This part closes the lower back of a wooden chest for heated houses. Heights are from its lower edge, sideways places from its middle, depths from its outer face.

- The solid ends have upright grain and stand 630 mm apart. Rebates in them leave 646 mm between their outer 12 mm, and take a lap 12 mm thick.
- A solid rail starts at height 256. Its lowest 12 mm is cut back 12 mm from the outer face for a joint.
- Two floor boards, 12 mm thick, with middles at 26 and 146, reach to 12.5 mm from the outer face. They carry 100 and 50 N.
- Two dividers, 12 mm thick, at 19 and 202 to the left as seen from outside, stand on the upper floor and reach to 16 mm from the outer face.
- Screws 3.5 x 12 hold 3 mm guards at ±316, height 12.5, and 1 mm clips at ±105, height 14.5.
- 200 a year; plain looks are enough.

The ends keep their height all year. A solid board 268 mm high with its grain lengthwise would move by nearly 2 mm between them and split or break its glue. I use veneered plywood, 18 mm thick, which stays put and needs no frame.

It is routed from the sheet. The inner 6 mm is cut away at both ends, which leaves laps 12 mm thick and 8 mm long for the rebates. The top gets the same cut, 12 mm high, so that it laps outside the rail.

The floor boards sit in grooves 12.2 mm wide and 6 mm deep, which leave 12 mm of panel behind them. The dividers need only 2 mm, since they reach less far. Pilots of 2.5 mm go 9 mm deep under the guards and 11 mm under the clips, so no screw comes through. The lower outer edge has a 1 mm chamfer.

The model, in FreeCAD:

```python
"""Back panel."""

import FreeCAD as App
import Part
from FreeCAD import Vector

L = 670
T = 20  # the solid ends and rail
LAP = 12  # left standing outside each corner rebate
BREAK = 1  # chamfer on the lower outer edge
FIT = 0.2
BOARD = 12  # dividers; bottom and shelf are the same
HOUSING = 6
BOTTOM_Z, SHELF_Z = 26, 146  # their middles
BACK_T, BACK_H, BACK_LAP = 18, 268, 12  # veneered plywood, lapped under a solid hinge rail
DIVIDER_X = (19, 202)
DIVIDER_IN = 4
HOUSED = BOARD + FIT
WALL_L, INSIDE_L = L - 2 * LAP, L - 2 * T
ROUND_PILOT = 2.5
SHORT = 12
CAST_T = 3
GUARD_SCREW = (19, 12.5)
CLIP_T = 1
CLIP_SCREW = 14.5
CLIP_X = 105
BOTH = (-1, 1)

back = Part.makeBox(WALL_L, BACK_T, BACK_H, Vector(-WALL_L / 2, 0, 0))
lower_outer = [
    e for e in back.Edges if e.BoundBox.YMax < 0.01 and e.BoundBox.ZMax < 0.01
]
back = back.makeChamfer(BREAK, lower_outer)

rebate_w, rebate_d = WALL_L - INSIDE_L, 2 * (BACK_T - LAP)
end_rebates = [
    Part.makeBox(
        rebate_w,
        rebate_d,
        BACK_H,
        Vector(s * WALL_L / 2 - rebate_w / 2, LAP, 0),
    )
    for s in BOTH
]
rail_lap = Part.makeBox(
    L, rebate_d, 2 * BACK_LAP, Vector(-L / 2, LAP, BACK_H - BACK_LAP)
)
housings = [
    Part.makeBox(
        L, 2 * HOUSING, HOUSED, Vector(-L / 2, BACK_T - HOUSING, z - HOUSED / 2)
    )
    for z in (BOTTOM_Z, SHELF_Z)
]
divider_housings = [
    Part.makeBox(
        HOUSED,
        2 * DIVIDER_IN,
        BACK_H,
        Vector(-x - HOUSED / 2, T - DIVIDER_IN, SHELF_Z),
    )
    for x in DIVIDER_X
]

# pilots for the screws of the guards and clips, from the outer face
guard_pilots = [
    Part.makeCylinder(
        ROUND_PILOT / 2,
        SHORT - CAST_T,
        Vector(s * (L / 2 - GUARD_SCREW[0]), 0, GUARD_SCREW[1]),
        Vector(0, 1, 0),
    )
    for s in BOTH
]
clip_pilots = [
    Part.makeCylinder(
        ROUND_PILOT / 2,
        SHORT - CLIP_T,
        Vector(s * CLIP_X, 0, CLIP_SCREW),
        Vector(0, 1, 0),
    )
    for s in BOTH
]

for tool in (
    end_rebates + [rail_lap] + housings + divider_housings + guard_pilots + clip_pilots
):
    back = back.cut(tool)

result = back.removeSplitter()
Part.show(result)
```
